- Frame side of the fold hinge on a spraying drone's rotor arm. One design for all four arms, left and right, rolled either way: 40,000 a year.
- Datum: the arm's axis beside the pivot. x outward along the arm, z along the pivot, y toward the latch.
- Frame pad: flat at x = -35; M5 threads at y = ±17, z = ±9; 24 mm cable port in the middle.
- Pivot: 8 mm sleeve, 40.9 mm long, at x = 0, y = -25. The arm's knuckle with its washers is 29.8 mm high.
- Latch link: 5.9 mm thick, on a 5 mm pin, 16 mm long, at x = -22, y = 31; it pulls outward with 1,100 N when shut, and with about 1,430 N as the latch passes dead centre.
- Two stop screws of the arm press inward at x = -0.8, y = 18.5, z = ±17.7.
- Lift: 115 N at x = 462, 20 degrees off the pivot's axis.
- The arm swings 126 degrees away from the latch.
- Rain and chemicals.

At 40,000 a year a die casting beats milling from solid, and only the working faces need cutting. The fork is the same above and below its middle plane, so it can be turned over to serve every arm.

Two plates rise from a 6 mm flange that takes the four screws and leaves the cable port open. They are milled to 30 mm apart inside, which leaves the knuckle 0.2 mm of room, and to 41 mm outside, so each ear is 5.5 mm thick. The pivot hole is reamed through both in one pass.

Lift bends the hinge with 115 x 0.462 x cos 20 = 50 N m. If the ears took it all, each would carry about 1,400 N: 32 MPa of bearing on the sleeve, and 26 MPa across the 10 mm beside the hole.

The same plates run on toward the latch, where their ends are milled as the stop faces. Two smaller lugs, 6.7 mm apart at the link's pin, hold the pin in a press fit.

The part in OpenSCAD (millimetres):

```openscad
// Hinge fork.

$fn = 96;
eps = 0.01;

PIVOT_Y = -25;
PIVOT_D = 8;
PAD_X = -35;
FORK_PLATE = 6;
EAR_IN = 15;
EAR_OUT = 20.5;
EAR_FLOOR = -12.5;
FORK_SCREWS = [for (y = [-17, 17], z = [-9, 9]) [y, z]];
LINK_X = -22;
LINK_Y = 31;
LINK_PIN_D = 5;
STOP_X = -0.8;

function unit(v) = v / norm(v);

// Unit vectors from corner k to the corners before and after it.
function before(points, k) = unit(points[(k + len(points) - 1) % len(points)] - points[k]);
function after(points, k) = unit(points[(k + 1) % len(points)] - points[k]);

// Centre of the arc of radius r that rounds corner k.
function centre(points, k, r) =
    let (a = before(points, k), b = after(points, k))
    points[k] + (a + b) * r / abs(cross(a, b));

function arc(points, k, r, steps = $fn / 4) =
    let (
        p = points[k],
        a = before(points, k),
        b = after(points, k),
        c = centre(points, k, r),
        start = p + a * ((c - p) * a) - c,
        end = p + b * ((c - p) * b) - c,
        from = atan2(start.y, start.x),
        sweep = atan2(cross(start, end), start * end)
    )
    [for (i = [0 : steps]) c + r * [cos(from + sweep * i / steps), sin(from + sweep * i / steps)]];

// An outline with round corners.
module outline(points, radii) {
    polygon([for (k = [0 : len(points) - 1])
        each radii[k] == 0 ? [points[k]] : arc(points, k, radii[k])]);
}

// A wall with round corners, its sides leaning inward by so much over its height.
module drafted(points, height, radius, by) {
    hull()
        for (k = [0 : len(points) - 1])
            translate(centre(points, k, radius))
                cylinder(r1 = radius, r2 = radius - by, h = height);
}

// A cast plate from z0 to z1 and its mirror image; both thin away from the pad.
module fin(points, radii, z0, z1, draft = 1.5) {
    x0 = PAD_X - 1;
    x1 = max([for (p = points) p.x]) + 1;
    near = (PAD_X - x0) * tan(draft);
    far = (x1 - PAD_X) * tan(draft);
    for (s = [0, 1])
        mirror([0, 0, s])
            intersection() {
                translate([0, 0, z0 - 1])
                    linear_extrude(z1 - z0 + 2)
                        outline(points, radii);
                rotate([90, 0, 0])
                    linear_extrude(120, center = true)
                        polygon([[x0, z0 - near], [x1, z0 + far], [x1, z1 - far], [x0, z1 + near]]);
            }
}

// Places things on the pad, with x along y and z away from the pad.
module on_pad() {
    translate([PAD_X, 0, 0])
        rotate([90, 0, 90])
            children();
}

module casting() {
    fin([[PAD_X, PIVOT_Y - 9.8], [9, PIVOT_Y - 9], [9, PIVOT_Y + 9], [-2, PIVOT_Y + 9.4],
         [-2, 8], [STOP_X + 0.4, 8.2], [STOP_X + 0.4, 21.4], [PAD_X, 22]],
        [0, 8.6, 8.6, 1, 0, 0, 0, 0], 13.7, 21.8);
    fin([[PAD_X, LINK_Y - 7], [LINK_X + 6.5, LINK_Y - 6.4],
         [LINK_X + 6.5, LINK_Y + 6.4], [PAD_X, LINK_Y + 7]],
        [0, 6, 6, 0], 3, 8.4);
    on_pad()
        drafted([[-33, -19], [21, -19], [LINK_Y + 8, -9], [LINK_Y + 8, 9], [21, 19], [-33, 19]],
                FORK_PLATE, 2, 0.3);
}

module pad_openings() {
    on_pad() {
        rotate_extrude()
            polygon([[0, -eps], [12, -eps], [12, 0], [12.3, FORK_PLATE - 1.2],
                     [13.5, FORK_PLATE], [13.5, FORK_PLATE + eps], [0, FORK_PLATE + eps]]);
        for (p = FORK_SCREWS)
            translate([p.x, p.y, -eps])
                cylinder(r1 = 5.8 / 2 - (FORK_PLATE + eps) * tan(2),
                         r2 = 5.8 / 2 + eps * tan(2),
                         h = FORK_PLATE + 2 * eps);
    }
}

module machining() {
    translate([STOP_X, 0, -25])
        cube([2 - STOP_X, 24, 50]);
    for (s = [0, 1])
        mirror([0, 0, s]) {
            translate([EAR_FLOOR, -40, 10])
                cube([12 - EAR_FLOOR, 64, EAR_IN - 10]);
            translate([EAR_FLOOR, -40, EAR_OUT])
                cube([12 - EAR_FLOOR, 64, 25 - EAR_OUT]);
        }
    translate([0, PIVOT_Y, 0])
        cylinder(d = PIVOT_D, h = 2 * EAR_OUT + 2 * eps, center = true);
    translate([LINK_X, LINK_Y, 0])
        cylinder(d = LINK_PIN_D - 0.03, h = 17, center = true);
}

difference() {
    casting();
    pad_openings();
    machining();
}
```
